- Turning platform of a tabletop arm. Datum: turning axis, x right, y rear, at zero swing; anticlockwise is positive.
- Rides on a plastic ring, 19 mm outside and 13 mm inside. A 4 mm tube passes up the axis to a hub on top, which has two screw holes at x = ±5.2.
- Carries two upright 3 mm tower plates, 28 mm wide, at x = ±12. The arm's moment is 0.12 N m.
- A plunger coming from (32, 48) drives a 2 mm pin at (34, -5.5) with up to 20 N. Its end block, 21 mm wide, runs 0.2 mm above the top face. Its 15 mm thumb disc, 11 mm behind the pin, hangs 3.8 mm below that face.
- Travel: -30° to +24°. At -30° it must stop against a fixed upright face at x = 16, which starts at y = 28.5.
- Assembled without glue; 20,000 a year.

One flat piece can be platform, crank and end stop, so I cut all three from 3 mm plywood by laser. The body is a 43 mm disc.

An ear carries the pin. Its neck is 9 mm wide, and a 20 N push about 14 mm out bends it to some 7 MPa. The ear ends 3.3 mm behind the pin and the rim behind it is cut back, so that the thumb disc and block have room as the table turns.

The stop is a tail 10 mm wide, reaching 34 mm from the axis. It is set at 30°, so its edge meets the fixed face flat. A full push puts about 18 N there.

Four slots take the tower's tabs, with a screw between each pair. The screw heads below pass 0.4 mm outside the bearing ring. The hub's screws bite into a 1.4 mm slit across the 4.1 mm centre hole.

The part in CadQuery (millimetres):

```python
"""Turntable."""

from math import hypot
import cadquery as cq

T = 3.0
PRESS = 0.08  # every fixed slot is this much shorter and narrower than its tab; the length grips in any sheet, and T is set to each batch by a test comb
SLOT = T - PRESS
SHORT_TAB = 8
CORNER, SMALL_CORNER = 2, 1
PIVOT_D = 2.2
SIDE_PLAY = 0.3  # on each side of a link in its fork
SCREW_HOLE = 2.3
SLIT_W = 1.4
BARREL_D = 14
BOX_X = 32
BOX_INNER = 13
CRADLE_INNER = BARREL_D / 2 + 0.2
CRADLE_OUTER = CRADLE_INNER + T
HUB_SCREW_R = 5.2
TUBE_HOLE = 4.1
TABLE_D, EAR_PIN = 43, (34, -5.5)
EAR_FRONT, EAR_REAR, NECK_FRONT, NECK_REAR, EAR_CORNER = -11.5, -2.2, -15.5, -6.5, 4
EAR_OUTLINE = [(10, NECK_FRONT), (29.5, NECK_FRONT), (33.5, EAR_FRONT), (43, EAR_FRONT), (43, EAR_REAR), (31.5, EAR_REAR), (27.5, NECK_REAR), (10, NECK_REAR)]
RIM_NOTCH, RIM_FLAT = (20, NECK_REAR), (16, 3)  # behind the ear the rim is cut back, so that the plunger's block never crosses it
TAIL_W, TAIL_L = 10, 34  # a tail behind the tower meets the fixed upright face and ends the swing at -30 degrees
FORK_INNER = CRADLE_OUTER + SIDE_PLAY  # half the gap between the tower's plates
FOOT_TAB_AT = 8
SWING_RANGE = (-30, 24)
BOTH = (-1, 1)


def corners(body, points):
    """The upright edges nearest to the points."""
    edges = body.edges("|Z").vals()
    return body.newObject([min(edges, key=lambda e: hypot(e.Center().x - x, e.Center().y - y)) for x, y in points])


BOX_SIDE_X = [BOX_X + s * (BOX_INNER + T / 2) for s in BOTH]
FORK_MIDDLES = [s * (FORK_INNER + T / 2) for s in BOTH]

rim_cut = (
    cq.Workplane("XY")
    .polyline([RIM_NOTCH, (TABLE_D, NECK_REAR), (RIM_FLAT[0], TABLE_D), RIM_FLAT])
    .close()
    .extrude(T)
)
ear = cq.Workplane("XY").polyline(EAR_OUTLINE).close().extrude(T)
tail = (
    cq.Workplane("XY")
    .moveTo(BOX_SIDE_X[0] - T / 2 - TAIL_W / 2, TAIL_L / 2)
    .rect(TAIL_W, TAIL_L)
    .extrude(T)
    .edges("|Z")
    .fillet(CORNER)
    .rotate((0, 0, 0), (0, 0, 1), -SWING_RANGE[0])
)

table = cq.Workplane("XY").circle(TABLE_D / 2).extrude(T).cut(rim_cut).union(ear).union(tail)
table = corners(table, [*EAR_OUTLINE[1:-1], RIM_FLAT]).fillet(EAR_CORNER)
table = corners(table, [RIM_NOTCH]).fillet(SMALL_CORNER)
table = (
    table.edges("|Z")
    .filter(lambda e: abs(hypot(e.Center().x, e.Center().y) - TABLE_D / 2) < 0.01)
    .fillet(SMALL_CORNER)
)

result = (
    table.pushPoints([EAR_PIN])
    .circle(PIVOT_D / 2)
    .cutBlind(T)
    .pushPoints([(0, 0)])
    .circle(TUBE_HOLE / 2)
    .cutBlind(T)
    # the hub's screws bite into this slit
    .pushPoints([(0, 0)])
    .slot2D(2 * HUB_SCREW_R + 2 * SLIT_W, SLIT_W)
    .cutBlind(T)
    # slots that take tabs by a light press
    .pushPoints([(x, s * FOOT_TAB_AT) for x in FORK_MIDDLES for s in BOTH])
    .rect(SLOT, SHORT_TAB - PRESS)
    .cutBlind(T)
    .pushPoints([(x, 0) for x in FORK_MIDDLES])
    .circle(SCREW_HOLE / 2)
    .cutBlind(T)
)
```
